The forearm of a laboratory robot is an open-topped casting, and it needs a lid over its belt and wiring. People see and touch it. It carries no load.

Measure from the elbow's axis and the casting's top. In plan the casting is two arcs joined by tangents: radius 56 mm at the elbow and 37 mm at the wrist, 289 mm apart. From 30 mm past the elbow its rim is 3 mm lower, to take the lid. The upper arm, ending in a 56 mm radius about the elbow, passes 1 mm above the casting's top. With the arm stretched, the lid must come off without removing anything else. A fixed part at the wrist reaches to 4 mm below the top.

M3 screws come up from below at (47, ±45) and (183, ±34), through pockets 8.5 mm wide and 7 deep in the rim. 400 a year, dry rooms.

The lid is a shaped plate with four fixing points and a visible face. At 400 a year a simple mould pays its way, and it forms the bosses in the same shot. ABS is tough enough for knocks and takes paint to match the casting.

The plate is 3 mm thick, which fills the lowered rim and keeps the top flush under the passing upper arm. It leaves 1 mm over the part at the wrist; a 4 mm plate would touch it. The outer top edge is rounded 2 mm.

Toward the elbow the plate ends on an arc of 56.5 mm radius. The upper arm's end is 56 mm, so with the arm stretched nothing lies over the lid and it lifts off.

Four bosses, 8 mm at the root and 7.6 at the tip for draft, drop into the rim's pockets. Each has a 4 mm hole for a melted-in M3 insert, so no screw shows on top.

The part in build123d (millimetres):

```python
"""Outer cover. It ends clear of the inner link, and lifts off when the arm is straight."""

import math
from build123d import *

OUTER_L = 289
EDGE_R = 2
LINK_R = 56
COVER_T = 3
COVER_BOSS = (8, 7)
WRIST_R = 37
OUTER_COVER_X, OUTER_COVER_SCREWS = 30, [(x, sy * y) for x, y in ((47, 45), (183, 34)) for sy in (1, -1)]
UP = (0, 0, 1)
DOWN = (0, 0, -1)
FROM_TOP = (Align.CENTER, Align.CENTER, Align.MAX)


def on_z(z, points):
    return [(x, y, z) for x, y in points]


def polar(r, angle, centre=(0, 0)):
    return centre[0] + r * math.cos(math.radians(angle)), centre[1] + r * math.sin(math.radians(angle))


def row(count, pitch, middle=0):
    return [middle + (k - (count - 1) / 2) * pitch for k in range(count)]


def facing(points, way):
    """A place at each point, with its z along way."""
    return [Plane(origin=p, z_dir=way).location for p in points]


def area(x, y, mode=Mode.ADD):
    """A rectangle between the limits x and y."""
    with Locations((min(x), min(y))):
        Rectangle(abs(x[1] - x[0]), abs(y[1] - y[0]), align=Align.MIN, mode=mode)


def raise_between(sketch, low, high, mode=Mode.ADD, plane=Plane.XY):
    extrude(plane.offset(low) * sketch, amount=high - low, dir=plane.z_dir, mode=mode)


def drill(points, way, d, depth):
    """Holes into a face that looks along way."""
    with Locations(*facing(points, way)):
        Cylinder(d / 2, depth, align=FROM_TOP, mode=Mode.SUBTRACT)


def link_outline(length, r0, r1):
    """Two circles and their tangents."""
    lean = 90 - math.degrees(math.asin((r0 - r1) / length))
    a, b = polar(r0, lean), polar(r1, lean, (length, 0))
    with BuildSketch() as outline:
        with BuildLine():
            ThreePointArc(a, (-r0, 0), (a[0], -a[1]))
            Line((a[0], -a[1]), (b[0], -b[1]))
            ThreePointArc((b[0], -b[1]), (length + r1, 0), b)
            Line(b, a)
        make_face()
    return outline.sketch


def link_cover(outline, opening, screws):
    """A moulded plate with a rounded edge, and bosses for threaded inserts below."""
    with BuildPart() as cover:
        extrude(Plane.XY.offset(-COVER_T) * outline, amount=COVER_T, dir=UP)
        fillet(cover.edges().group_by(Axis.Z)[-1], EDGE_R)
        raise_between(opening, -COVER_T, 0, Mode.SUBTRACT)
        with Locations(*on_z(-COVER_T, screws)):
            Cone(COVER_BOSS[0] / 2 - 0.2, COVER_BOSS[0] / 2, COVER_BOSS[1], align=FROM_TOP)
        drill(on_z(-COVER_T - COVER_BOSS[1], screws), DOWN, 4, COVER_BOSS[1])
    return cover.part


with BuildSketch() as opening:
    area((-2 * LINK_R, OUTER_COVER_X + 0.3), row(2, 3 * LINK_R))
    Circle(LINK_R + 0.5)

result = link_cover(link_outline(OUTER_L, LINK_R, WRIST_R), opening.sketch, OUTER_COVER_SCREWS)
```
